Behind a swivel module stands a fixed pneumatic cylinder, which this part must hold on the swivel axis at any angle the user chooses. The cylinder has a neck of 23.98 mm diameter and 21 mm length, ending at a flat shoulder. In front lies a 20 mm thick adapter, whose 24 mm bore must centre the neck's tip.

Four M4 × 45 cap screws pass through this part and the adapter into housing threads 13 mm deep. They sit 22 mm to each side of the axis and 7 mm above and below it. The cylinder pushes forward with up to 291 N and pulls back with up to 191 N. Three hundred are needed a year.

A split plate grips the neck at any angle, where a bolted flange would allow only a few. I mill it from aluminium 6061, 58 × 39 × 18 mm, with a 24 mm H7 bore. The 18 mm thickness leaves 3 mm of neck to enter the adapter.

The forward push goes from the cylinder's shoulder straight into the plate, so the clamp only has to resist the pull. A 1.5 mm slit runs from the bore to the underside, and one M4 screw crosses it 15 mm below the axis. With 2 kN in that screw and friction of 0.1, the two sides hold at least 400 N against 191 N. The 7.5 mm of metal above the bore acts as the hinge. The long screws hold both halves of the plate to the adapter, so to turn the cylinder the user slackens the lower two as well as the clamp screw, and tightens them again after it.

The four long screws have their heads sunk 4.5 mm. They then reach 45 − 13.5 − 20 = 11.5 mm into the housing, short of the thread's end.

CAD program (build123d, mm):

```python
"""Clamp plate."""

import math
from build123d import *

CLEAR = {3: 3.4, 4: 4.5, 5: 5.5, 6: 6.6}  # clearance holes
DRILL_POINT = 140
EDGE = 0.5  # chamfer on outer edges
TIE_Y = 22
TIE_Z = 7
TIE_SINK = 4.5
TIES = [(y, z) for y in (-TIE_Y, TIE_Y) for z in (-TIE_Z, TIE_Z)]
CLAMP_L = 18
ADAPTER_W = 58
ADAPTER_H = 39
CLAMP_BORE, CLAMP_SLIT = 24, 1.5
CLAMP_SCREW_Z = -15
CLAMP_THREAD, CLAMP_SINK, M4_SINK_D = 14, 9, 7.5
DOWN = (Align.CENTER, Align.CENTER, Align.MAX)
X = Vector(1, 0, 0)
Y = Vector(0, 1, 0)


def on(normal, points):
    """Places on a face that looks along normal."""
    return Locations(*[Plane(origin=point, z_dir=normal) for point in points])


def point_length(d):
    return d / 2 / math.tan(math.radians(DRILL_POINT / 2))


def bored(d, depth, lead=0):
    Cylinder(d / 2, depth, align=DOWN, mode=Mode.SUBTRACT)
    if lead:
        countersunk(d, lead)


def countersunk(d, lead, angle=45):
    Cone(d / 2, d / 2 + lead, lead / math.tan(math.radians(angle)), align=DOWN, mode=Mode.SUBTRACT)


def drilled(d, depth):
    bored(d, depth)
    with Locations((0, 0, -depth)):
        Cone(0, d / 2, point_length(d), align=DOWN, mode=Mode.SUBTRACT)


def cut_box(x, y, z):
    """Takes away what lies in these three spans."""
    with Locations((min(x), min(y), min(z))):
        Box(abs(x[1] - x[0]), abs(y[1] - y[0]), abs(z[1] - z[0]), align=Align.MIN, mode=Mode.SUBTRACT)


def block_outline(w, low, high, plane=Plane.XY):
    """A rectangle with chamfered corners, centred across."""
    with BuildSketch(plane) as outline:
        with Locations((0, (low + high) / 2)):
            Rectangle(w, high - low)
        chamfer(outline.vertices(), EDGE)
    return outline.sketch


def chamfer_ends(part, axis):
    ends = part.faces().sort_by(axis)
    chamfer(ends[0].outer_wire().edges() + ends[-1].outer_wire().edges(), EDGE)


with BuildPart() as plate:
    extrude(block_outline(ADAPTER_W, -ADAPTER_H / 2, ADAPTER_H / 2, Plane.YZ), CLAMP_L)
    chamfer_ends(plate, Axis.X)
    with on(X, [(CLAMP_L, 0, 0)]):
        bored(CLAMP_BORE, CLAMP_L, EDGE)  # H7
    with on(X, [(CLAMP_L, y, z) for y, z in TIES]):
        bored(M4_SINK_D, TIE_SINK)
        bored(CLEAR[4], CLAMP_L)
    with on(Y, [(CLAMP_L / 2, ADAPTER_W / 2, CLAMP_SCREW_Z)]):
        bored(M4_SINK_D, CLAMP_SINK)
        drilled(CLEAR[4], ADAPTER_W - CLAMP_THREAD)
        bored(4, ADAPTER_W)
    cut_box((0, CLAMP_L), (-CLAMP_SLIT / 2, CLAMP_SLIT / 2), (-ADAPTER_H, 0))

result = plate.part
```
